On a robot arm's table stand, this piece joins a vertical post, 80 mm across, to a level cross tube, 90 mm across, whose axis lies 215 mm in front of the post's axis; both are stainless tubes that stay whole at the joint, and the piece runs square to both. The arm hangs on one end of the cross tube and loads the piece, at the cross tube's axis, with up to 300 N downward and a moment of 250 Nm in any direction. The stand is in full view, is polished once assembled and gets wiped with cleaners; at most 3,000 are needed a year.

The piece only has to bridge two round tubes stiffly, so it is a length of 75 x 3 mm tube in stainless 304, which welds to its neighbours and polishes with them. It is sawn, then a saddle is milled in each end: 45 mm radius for the cross tube and 40 mm for the post, turned 90° to each other. That leaves 176 mm from tip to tip. At 75 mm it is narrower than both neighbours, so each seam runs fully on their skin.

At the post the moment is 250 + 300 × 0.2 = 310 Nm; over a section modulus of 11,700 mm³ that is 26 MPa, far below the steel's yield. Both ends are closed by uncut tube walls, so a 4 mm hole in the underside, halfway between the neighbours' axes, lets the hot gas out during welding.

The model, in FreeCAD:

```python
"""Stub. Along y from the cross tube's axis to the post's, with a saddle at each end"""

import FreeCAD as App
import Part
from FreeCAD import Vector

CROSS_R = 45
STAND_WALL = 3
POST_R = 40
POST_BACK = 215
STUB_R = 37.5
STUB_VENT = 4

X = Vector(1, 0, 0)
Y = Vector(0, 1, 0)
Z = Vector(0, 0, 1)

stub = Part.makeCylinder(STUB_R, POST_BACK, Vector(0, 0, 0), Y)
stub = stub.cut(Part.makeCylinder(STUB_R - STAND_WALL, POST_BACK, Vector(0, 0, 0), Y))
stub = stub.cut(Part.makeCylinder(CROSS_R, 4 * STUB_R, Vector(-2 * STUB_R, 0, 0), X))
stub = stub.cut(Part.makeCylinder(POST_R, 4 * STUB_R, Vector(0, POST_BACK, -2 * STUB_R), Z))
vent = Part.makeCylinder(STUB_VENT / 2, STUB_R, Vector(0, POST_BACK / 2, -1.5 * STUB_R), Z)
stub = stub.cut(vent)  # vent for welding

result = stub.removeSplitter()
Part.show(result)
```
